- Job: inner support of a hand-turned shaft that tensions or slackens a steering spring on a pallet wrapper.
- Datum: the shaft's axis, which lies crosswise, 84 mm above a steel deck that the part stands on.
- Shaft journal: 20 mm, turning 110° by hand, a few times an hour.
- Two stop posts of 14 mm are welded to the part's face, 32 mm from the axis: one 19 mm behind and 26 mm below it, one 26 mm ahead and 19 mm above.
- Load: the overhung spring pulls the journal forward with up to 1.2 kN, in the plane across the shaft. A stop takes up to 0.6 kN.
- Dry indoor use, under a cover.
- 300 a year.

The pull acts in one plane, 84 mm above the deck, so a flat plate standing in that plane is enough. I laser-cut it from 8 mm S235, weld it to the deck and coat it with the chassis.

The foot is 88 mm long. The pull tips the lug forward and lifts the rear of the weld, so the foot reaches 60 mm behind the axis and only 28 mm ahead. Bending there is 1,200 x 84 / (8 x 88² / 6) = 10 MPa, so 8 mm is chosen for welding and for journal width, not for strength.

The hole is 20.4 mm: a hand-turned shaft needs no bush, and the play lets it line up with its other support. The top runs 44 mm forward and 36 mm up, which leaves about 9 mm of plate round the upper stop post for its weld.

CAD program (FreeCAD, mm):

```python
"""Release lug, drawn lying flat: x points to the rear and y up.

The shaft's axis is at x = -125, y = 340, and the deck's top at y = 256; the stop posts are welded to the face at z = 8.
"""

import math
import FreeCAD as App
import Part
from FreeCAD import Vector

PLATE = 8
DECK_Z = 248
DECK_TOP = DECK_Z + PLATE
RELEASE = (-125, 340)
RELEASE_D = 20


def outline(corners):
    """A closed wire through corners (x, y) or (x, y, radius)."""
    points, ends, edges = [Vector(c[0], c[1], 0) for c in corners], [], []
    for k, corner in enumerate(corners):
        p, r = points[k], corner[2] if len(corner) > 2 else 0
        a, b = (points[k - 1] - p).normalize(), (points[(k + 1) % len(points)] - p).normalize()
        half = math.acos(max(-1, min(1, a.dot(b)))) / 2
        reach = r / math.tan(half)
        middle = p + (a + b).normalize() * (r / math.sin(half) - r) if r else None
        ends.append((p + a * reach, middle, p + b * reach))
    for (start, middle, end), following in zip(ends, ends[1:] + ends[:1]):
        if middle is not None:
            edges.append(Part.Arc(start, middle, end).toShape())
        if (following[0] - end).Length > 1e-6:
            edges.append(Part.LineSegment(end, following[0]).toShape())
    return Part.Wire(edges)


y, z = RELEASE
lug = Part.Face(outline([(y - 28, DECK_TOP), (y + 60, DECK_TOP), (y + 34, z + 12, 20), (y + 8, z + 36, 14), (y - 44, z + 36, 12)]))
lug = lug.extrude(Vector(0, 0, PLATE))
lug = lug.cut(Part.makeCylinder((RELEASE_D + 0.4) / 2, PLATE + 2, Vector(y, z, -1)))

result = lug
Part.show(result)
```
